In the lamp of an underwater robot, a 20 W halogen reflector bulb has to be kept in its seat and its light led out to the front glass. The bulb's front rim, 50 mm outside and 45 mm inside, lies in a shallow seat, flush with the floor of a 54 mm bore. The glass closes that bore 16 mm further forward, and must not be loaded by what lies behind it.

Changing a bulb should take no tools once the glass is off. The space is dry but gets hot. We build 20 lamps a year.

One loose ring does both jobs. It is 15.8 mm long in a space of 16 mm, so it keeps the bulb from leaving its seat and still leaves 0.2 mm before it would touch the glass. At 53.9 mm outside it drops into the 54 mm bore and tips out again by hand.

The end at the bulb has a 44 mm bore and covers the whole rim. From there the bore widens over six lands of equal length to 52 mm at the glass, about 14° to each side, so the ring opens with the beam. The steps are bored bright to pass on stray light.

6061 aluminium stands the bulb's heat and carries it to the wall outside. For 20 a year the ring is turned from bar, and a 0.3 mm chamfer at the bulb's end helps it into the bore.

The model, in CadQuery:

```python
"""Reflector ring."""

import cadquery as cq

LEAD_IN = 0.3
RING_STEPS = 6
BULB_D = 50
RING_D = 54
RING_L = 15.8

steps, low, high = RING_STEPS, BULB_D - 6, RING_D - 2
ribs = [
    ((low + (high - low) * k / (steps - 1)) / 2, RING_L * (k + end) / steps)
    for k in range(steps)
    for end in (0, 1)
]
ring_r = (RING_D - 0.1) / 2

ring = (
    cq.Workplane("XZ")
    .polyline([(ring_r, RING_L), (ring_r, LEAD_IN), (ring_r - LEAD_IN, 0), *ribs])
    .close()
    .revolve(360, (0, 0, 0), (0, 1, 0))
)

result = ring
```
